Fixed upper half of a swivel caster's ball race, which also fastens the caster under a wooden board. 400,000 a year.

Datum: the swivel axis, and the plane through the tops of the ball ring.

- Balls: 26 of 4.76 mm at 20 mm radius, pushing up with as much as 980 N, mostly on one side.
- Board: flat, no more than 3 mm above the datum; its edges are 48 and 38 mm from the axis.
- Screws: 4.8 mm, heads 9.1 mm across, on a 62 × 40 mm rectangle, the 62 mm measured square to the 48 mm edge.
- A retaining cup bears flat against the part 3.4 mm below the datum, held by a 7 mm kingpin whose head, 11.5 mm across and 2.5 mm high, must not touch the board.
- The fork turns beneath. Its crown rises to 3.1 mm below the datum at 15.6 mm radius, and to 4.4 mm below at 22 mm. Keep 0.5 mm clear.
- Dry indoor use, greased.

One pressing can be race, flange and seat together. I use DC01 drawing steel, 1.9 mm thick, blanked from coil, coined, pierced and zinc plated.

The ball groove has a radius of 2.5 mm, slightly more than the ball's 2.38 mm. Its back is level with the flange, so the balls' load goes straight up into the board and the flange needn't carry it in bending.

Inside the groove the sheet slopes down at 25° to the seat. That sinks the kingpin's head to 0.9 mm below the board. Outside the groove the sheet dips by 1.6 mm and returns to the flange; this lip holds the balls in and keeps coarse dirt out.

The flange is 78 × 62 mm and stays inside the board's edges. The 5.5 mm screw holes lie more than 5 mm outside the formed area, so that forming doesn't distort them. The kingpin's hole is 7.2 mm.

The model, in FreeCAD:

```python
"""Top plate. Origin: the underside of the dish, where the cup bears."""

from math import copysign, cos, radians, sin
import FreeCAD as App
import Part
from FreeCAD import Vector

TRAIL = 20
SHEET_T = 1.9  # plate, fork and cup: 14 gauge
RIVET_PLAY = 0.2
GROOVE_R = 2.5
UPPER_R = TRAIL  # the upper ring passes right over the axle
GROOVE_MID = GROOVE_R + SHEET_T / 2
PLATE_L, PLATE_W, PLATE_R = 78, 62, 8
HOLES_X, HOLES_Y, HOLE_D = 62, 40, 5.5
DISH_DEPTH, DISH_SLOPE, LIP_SLOPE = 3.4, 25, 40
PIN_D = 7


def bend(start, turn):
    """Start, middle and end of a bend in the mid-plane, each as (x, z, heading in degrees)."""
    x, z, heading = start
    r = copysign(GROOVE_MID, turn)
    cx, cz = x - r * sin(radians(heading)), z + r * cos(radians(heading))
    return [
        (cx + r * sin(radians(a)), cz - r * cos(radians(a)), a)
        for a in (heading, heading + turn / 2, heading + turn)
    ]


def sheet_side(path, offset):
    """The path's points, moved square to the mid-plane by offset."""
    return [
        [Vector(x - offset * sin(radians(a)), 0, z + offset * cos(radians(a))) for x, z, a in piece]
        for piece in path
    ]


def race_form(race_r, depth, slope, lip_turns, rim_r):
    """A pressed disc about its mid-plane: flat seat, cone, ball groove at race_r, then the lip's bends."""
    cone = (depth - 2 * GROOVE_MID * (1 - cos(radians(slope)))) / sin(radians(slope))
    seat_r = race_r - 2 * GROOVE_MID * sin(radians(slope)) - cone * cos(radians(slope))

    path = [[(0, 0, 0), (seat_r, 0, 0)]]
    path.append(bend(path[-1][-1], slope))
    x, z, _ = path[-1][-1]
    path.append([(x, z, slope), (x + cone * cos(radians(slope)), z + cone * sin(radians(slope)), slope)])
    for turn in [-slope + lip_turns[0], *lip_turns[1:]]:
        path.append(bend(path[-1][-1], turn))
    x, z, heading = path[-1][-1]
    path.append([(x, z, heading), (rim_r, z, heading)])

    lower = sheet_side(path, -SHEET_T / 2)
    upper = [piece[::-1] for piece in reversed(sheet_side(path, SHEET_T / 2))]
    rim = [lower[-1][-1], upper[0][0]]
    axis = [upper[-1][-1], lower[0][0]]

    # two points make a line, three an arc
    edges = []
    for piece in [*lower, rim, *upper, axis]:
        if len(piece) == 2:
            edges.append(Part.LineSegment(*piece).toShape())
        else:
            edges.append(Part.Arc(*piece).toShape())
    profile = Part.Face(Part.Wire(edges))
    return profile.revolve(Vector(0, 0, 0), Vector(0, 0, 1), 360)


def plate_form():
    form = race_form(UPPER_R, DISH_DEPTH, DISH_SLOPE, [-LIP_SLOPE, 2 * LIP_SLOPE, -LIP_SLOPE], PLATE_L)
    return form.translated(Vector(0, 0, SHEET_T / 2))


form = plate_form()
height = 4 * DISH_DEPTH
plate = Part.makeBox(PLATE_L, PLATE_W, height, Vector(-PLATE_L / 2, -PLATE_W / 2, -height / 2))
corners = [e for e in plate.Edges if e.BoundBox.ZLength > height / 2]
plate = plate.makeFillet(PLATE_R, corners)

holes = [Part.makeCylinder((PIN_D + RIVET_PLAY) / 2, height, Vector(0, 0, -height / 2))]
for x in (-HOLES_X / 2, HOLES_X / 2):
    for y in (-HOLES_Y / 2, HOLES_Y / 2):
        holes.append(Part.makeCylinder(HOLE_D / 2, height, Vector(x, y, -height / 2)))
plate = plate.cut(holes).common(form).removeSplitter()

result = plate
Part.show(result)
```
